- Carries both drive wheels and the front castor of a 60 kg indoor robot, and swings under its chassis, 9 degrees nose up and 8 down.
- Datum: the axle line at mid-track, on the level where the axles' upper flats bear from below.
- Axle clamps: centred 146 mm to each side, four M6 on 30 (lengthwise) × 22.
- Pivot blocks on top: 80 ahead, 112 to each side. Lengthwise, two M6 threads 18 apart and two 5 mm pins 38 apart.
- Castor below: 176 ahead, plate 66 × 72, M6 on 50 × 56.
- Rubber stops on top, M6 studs: 130 and 21 ahead, 72 to each side.
- Damper lug: two M4, 8 ahead and 18 behind, 110 to the right.
- Two sprung plungers above: 165 ahead, 114 to each side. On an even floor they stand 1 mm clear of the plate's top, and they press on it as the nose rises.
- Tyres: inner faces 172 out, centres 195.
- The chassis plate above has an 82 mm wide opening from 176 ahead.
- Loads: castor 200 N, each tyre 135 N, tripled at sills; 15 N m from each motor.
- 2,000 a year.

Every neighbour bolts to one level, so a flat plate does the whole job without bends or welds. It is laser-cut from S235, tapped, zinc plated and only then reamed for the pins, as the zinc would tighten their H7 holes.

It is 6 mm thick, which gives the M6 threads a full diameter of engagement without nuts. The wheel arms are 70 mm wide. At the inner clamp screws a sill bends them with 3 × 135 × 60 = 24 N m. Over the 58 mm left between the holes that is 70 MPa, against a yield of 235.

The outline steps with its neighbours. The nose is 74 mm wide: it covers the castor's plate and rises into the 82 mm opening with 4 mm a side. Behind it the plate widens to 248 mm, to lie under the plungers. The arms end 165 mm out, 7 mm short of the tyres. A 100 × 90 mm window in the middle saves 0.4 kg. The outline's corners are rounded to 8 mm.

The model, in CadQuery:

```python
"""Rocker. Its front is -x and its right side +y; z = 0 is the floor, 90 mm below the brief's datum."""

import cadquery as cq

SIDES = (-1, 1)
CLEAR = {3: 3.4, 4: 4.5, 5: 5.5, 6: 6.6}  # ISO 273 medium
DOWEL_D = 5


def both_sides(points):
    return [(x, side * y) for x, y in points for side in SIDES]


def grid(x, y, along, across):
    return [(x + i * along / 2, y + j * across / 2) for i in SIDES for j in SIDES]


WHEEL_D = 165
AXLE_Z = WHEEL_D / 2
AXLE_FLATS = 15
ROCKER_Z = AXLE_Z + AXLE_FLATS / 2
ROCKER_T = 6
ROCKER_EDGE = [(-210, 37), (-173, 37), (-173, 124), (-35, 124), (-35, 165), (35, 165)]
CLAMP_Y = 146
CLAMP_PITCH = (30, 22)
PIVOT_X = -80
PIVOT_Y = 122
BLOCK_W = 20
BLOCK_PITCH = 18
DOWEL_PITCH = 38
BLOCK_Y = PIVOT_Y - BLOCK_W / 2
BLOCK_SCREWS = grid(PIVOT_X, 0, BLOCK_PITCH, 2 * BLOCK_Y)
BLOCK_DOWELS = grid(PIVOT_X, 0, DOWEL_PITCH, 2 * BLOCK_Y)  # round dowels in front, diamond pins behind
CLAMP_SCREWS = [at for side in SIDES for at in grid(0, side * CLAMP_Y, *CLAMP_PITCH)]
BUFFER_REACH = (50, 59)
BUFFERS = both_sides([(PIVOT_X + end * reach, 72) for end, reach in zip(SIDES, BUFFER_REACH)])
DAMPER_X = 5
LUG_Y = 110
LUG_PITCH = 26
LUG_SCREWS = [(DAMPER_X + side * LUG_PITCH / 2, LUG_Y) for side in SIDES]
CASTOR_X = 176
CASTOR_PITCH = (50, 56)

window = (
    cq.Workplane("XY", origin=(-70, 0, ROCKER_Z))
    .rect(100, 90)
    .extrude(ROCKER_T)
    .edges("|Z")
    .fillet(20)
)

result = (
    cq.Workplane("XY", origin=(0, 0, ROCKER_Z))
    .polyline([*[(x, -y) for x, y in ROCKER_EDGE], *reversed(ROCKER_EDGE)])
    .close()
    .extrude(ROCKER_T)
    .edges("|Z")
    .fillet(8)
    .cut(window)
    .faces(">Z")
    .workplane(origin=(0, 0, 0))
    .pushPoints(BLOCK_SCREWS)
    .hole(CLEAR[6])
    .pushPoints(BLOCK_DOWELS)
    .hole(DOWEL_D)
    .pushPoints(CLAMP_SCREWS + BUFFERS + grid(-CASTOR_X, 0, *CASTOR_PITCH))
    .hole(6)
    .pushPoints(LUG_SCREWS)
    .hole(4)
)
```
